A polyethylene spray tank rests on two steel bearers, and something soft has to lie between tank and steel so that neither rubs through. Each bearer's top is flat for 150 mm either side of its middle. It is 50 mm wide out to 40 mm from the middle, then narrows evenly to 30 mm at 150 mm. The tank has a 60 mm wide flat groove over it. The heavier tank puts up to 1,400 N on a bearer when full, and more in bumps. Straps add about 4 kN on each bearer and must not slacken, so the layer may settle only slightly. Spray chemicals, sun and frost reach it. There are four bearers on each of 20 machines, so 80 are needed a year.

EPDM rubber withstands weather, sunlight and water-based spray liquid. A flat strip can be laser-cut from sheet with no tool, and it is glued to the bearer so that it stays put while the tank is lifted on.

I follow the bearer's outline: 50 mm wide in the middle, tapering over the last 100 mm at each end to 30 mm. At 280 mm long it stops 10 mm short of where the bearer's flat ends. No rubber overhangs to catch the tank, and the corners are rounded so that they do not start to peel.

The area is about 12,000 mm², so full tank and straps press with (1,400 + 4,000) / 12,000 = 0.45 MPa. That is modest for rubber. At 3 mm thick the pad can settle only a fraction of a millimetre, which keeps the straps tight.

CAD program (build123d, mm):

```python
"""Tank pad."""

from build123d import *

BEARER_WIDTH = 50
BEARER_END = 30
PAD = (BEARER_WIDTH, 280, 3, BEARER_END, 100)


def tapered_strip(width, length, thickness, tip, taper):
    """A flat strip along y, narrowed at its ends to follow the bearer; z = 0 lies on the bearer's top."""
    half = [(tip / 2, -length / 2), (width / 2, taper - length / 2), (width / 2, length / 2 - taper), (tip / 2, length / 2)]
    with BuildPart() as strip:
        with BuildSketch() as outline:
            Polygon(*half, *[(-x, -y) for x, y in half], align=None)
            fillet(outline.vertices(), tip / 3)
        extrude(amount=thickness)
    return strip.part


result = tapered_strip(*PAD)
```
